A benchtop robot needs a front that closes its base and carries the operator's controls. The operator stands and looks down on it. Volume is 300 a year, in a range with several machine widths.

Measure forward from the front cross bar's face, up from the bench, and sideways from the middle.
- Cross bar: M5 screws come through it at height 122, at 0 and ±225.
- Floor sheet, height 15 to 18, front edge 15 forward: M4 screws from below, 8 forward, at 0 and ±225.
- The deck behind has its top at 140. The base is 590 wide.
- Separate covers close both ends with M3 screws.
- Controls: five 16 mm push buttons, a 22 mm stop button reaching 36 behind the panel, and a stick-on keypad 114 x 44 with a 33 x 15 display.
- Connections: nine-pin D socket (screws 25 apart), USB socket (screws 30 apart), and a snap-in rocker switch for a 30 x 22 opening.
- Stay within 80 mm forward.

Buttons and keypad should face the operator's eyes, while plugs and the power switch can sit lower. That gives two faces meeting at a knee. The upper one slopes at about 43 degrees and is 52 mm long, enough for the 44 mm keypad. The lower one leans back 20 mm towards its foot.

The section is constant, so I extrude it in 6063-T6 and saw it to 588 mm; another width is another cut. The openings are then milled square to each face. Both faces are 3 mm thick, which the rocker's spring barbs can grip.

The section stays open at the rear, so the bodies and wires of the controls have room. At the top a 9 mm web takes the cross bar's M5 screws, and at the bottom an 8 mm lip laps over the floor sheet for its M4 screws. Three round bosses in the section, with the web and the lip, give five M3 points at each end for the covers.

CAD program (build123d, mm):

```python
"""Front panel. y runs rearward from the knee, so the cross bar's face is at y = 60; z is up from the bench, x sideways from the middle."""

import math
from build123d import *

BASE_FRONT = 60
FOOT_H = 15
DECK_Z = 140
DECK_T = 8
FLOOR_T = 3
FLOOR_Z, UNDER_DECK = FOOT_H + FLOOR_T, DECK_Z - DECK_T
LEDGE_T = 8
CROSS_H = 20
CROSS_Z = UNDER_DECK - CROSS_H
PANEL_SCREWS = (-225, 0, 225)
FLOOR_FRONT = 45
FLOOR_LIP_Y = 52
KNEE_Z, SLOPE_Y, TOE_Y, PANEL_T, PANEL_HALF = 105, 38, 20, 3, 294
TRIM_SCREWS = [(55.5, 129), (41, 134), (6, 103.5), (25.5, 21), (54, 21.5)]
SLOPE = Plane((0, 0, KNEE_Z), (1, 0, 0), (0, KNEE_Z - DECK_Z, SLOPE_Y)).location  # the control face, from the knee up
FACE = Plane((0, 0, KNEE_Z), (1, 0, 0), (0, FOOT_H - KNEE_Z, -TOE_Y)).location  # the front face, from the knee down
CONTROL_ROW, KEYPAD_X, STOP_X, DISPLAY_AT = 25, -200, 251, (-34, 7)
BUTTONS = [("Green", -61), *((colour, 93 + 37 * k) for k, colour in enumerate(("Blue", "Red", "Yellow", "Green")))]
DSUB_AT, USB_AT, ROCKER_AT, DSUB_PITCH, USB_PITCH = (-208, -71), (-144, -71), (242, -58), 25, 30
REAM_SHORT = 0.6  # a reamer stops this far from the drill's cone
COARSE = {3: 0.5, 4: 0.7, 5: 0.8, 6: 1, 8: 1.25, 12: 1.75}
CLEARANCE = {3: 3.4, 4: 4.5, 5: 5.5, 6: 6.6, 8: 9}
PX, NX, PY, NY, PZ, NZ = (Vector(v) for v in ((1, 0, 0), (-1, 0, 0), (0, 1, 0), (0, -1, 0), (0, 0, 1), (0, 0, -1)))
ADD = Mode.ADD
CUT = Mode.SUBTRACT
BOTH = (-1, 1)


def outline(points, radius=0, mode=ADD):
    """A polygon in the open sketch; a point's third number is the radius of that corner."""
    flat = [p[:2] for p in points]
    if sum(a[0] * b[1] - a[1] * b[0] for a, b in zip(flat, flat[1:] + flat[:1])) < 0:
        flat.reverse()
    face = Face(Wire.make_polygon(flat))
    for x, y, *own in points:
        if r := (own[0] if own else radius):
            face = face.fillet_2d(r, [min(face.vertices(), key=lambda v: math.hypot(v.X - x, v.Y - y))])
    add(face, mode=mode)


def window(at, w, h, radius, mode=CUT):
    with Locations(at):
        RectangleRounded(w, h, radius, mode=mode)


def circles(points, d, mode=CUT):
    with Locations(*points):
        Circle(d / 2, mode=mode)


def hole(points, way, d, depth, pitch=0, blind=False, seat=None, sink=0, ream=False):
    """Drilled holes that enter at points. pitch: tapped; seat: a counterbore (d, depth); sink: a countersink's d."""
    r, core, past = d / 2, round(d - pitch - 0.2 * ream, 1) / 2, 3 * pitch + REAM_SHORT * ream
    mouth = [(seat[0] / 2, 0), (seat[0] / 2, seat[1]), (r, seat[1])] if seat else [(sink / 2, 0), (r, sink / 2 - r)] if sink else [(r, 0)]
    run_out = [(core, depth), (core, depth + past)] if blind and past else []
    tip = depth + (past + 0.6 * core if blind else 0)
    drill = Solid.revolve(Face(Wire.make_polygon([(x, 0, z) for x, z in [(0, 0), *mouth, (r, depth), *run_out, (0, tip)]])), 360, Axis.Z)
    with Locations(*(Plane(p, z_dir=way) for p in points)):
        add(drill, mode=CUT)


def tapped(points, way, m, depth, blind=False):
    hole(points, way, m, depth, COARSE[m], blind)


def clearance(points, way, m, depth):
    hole(points, way, CLEARANCE[m], depth)


def spot(frame, *point):
    """A point of that frame in the product."""
    return (frame * Pos(*point)).position


def along(frame, way):
    return spot(frame, *way) - frame.position


def front_section():
    with BuildSketch(Plane.YZ.offset(-PANEL_HALF)) as section:
        outline([(BASE_FRONT, DECK_Z), (SLOPE_Y, DECK_Z, 3), (0, KNEE_Z, 2), (TOE_Y, FOOT_H, 2), (FLOOR_FRONT - 0.5, FOOT_H),
                 (FLOOR_FRONT - 0.5, FLOOR_Z, 0), (BASE_FRONT, FLOOR_Z), (BASE_FRONT, FLOOR_Z + LEDGE_T), (46, FLOOR_Z + LEDGE_T), (41, 19),
                 (22.2, 19), (3.3, 104), (38.1, 136), (51, 136), (51, 114), (BASE_FRONT, 114)], 0.5)
        circles(TRIM_SCREWS[1:4], 7.5, ADD)
    return section.sketch


with BuildPart() as part:
    extrude(front_section(), 2 * PANEL_HALF, dir=PX)
    with BuildSketch(Plane(SLOPE)):
        window((KEYPAD_X + DISPLAY_AT[0], CONTROL_ROW + DISPLAY_AT[1]), 35, 17, 2.5, ADD)
        circles([(x, CONTROL_ROW) for _, x in BUTTONS], 16.2, ADD)  # 16 mm push buttons
        circles([(STOP_X, CONTROL_ROW)], 22.3, ADD)  # IEC 60947-5-1, 22 mm
    extrude(amount=-PANEL_T - 0.1, mode=CUT)
    with BuildSketch(Plane(FACE)):
        window(DSUB_AT, 19.6, 11.4, 2.5, ADD)  # DE-9
        window(USB_AT, 17, 10, 2.5, ADD)  # USB A
        window(ROCKER_AT, 30, 22, 2.5, ADD)  # KCD4 rocker
    extrude(amount=-PANEL_T - 0.1, mode=CUT)
    tapped([spot(FACE, DSUB_AT[0] + s * DSUB_PITCH / 2, DSUB_AT[1]) for s in BOTH], along(FACE, NZ), 3, PANEL_T + 0.1)
    clearance([spot(FACE, USB_AT[0] + s * USB_PITCH / 2, USB_AT[1]) for s in BOTH], along(FACE, NZ), 3, PANEL_T + 0.1)
    tapped([(x, BASE_FRONT, CROSS_Z + CROSS_H / 2) for x in PANEL_SCREWS], NY, 5, 9)
    tapped([(x, FLOOR_LIP_Y, FLOOR_Z) for x in PANEL_SCREWS], PZ, 4, LEDGE_T)
    for s in BOTH:
        tapped([(s * PANEL_HALF, y, z) for y, z in TRIM_SCREWS], NX * s, 3, 8, blind=True)

result = part.part
```
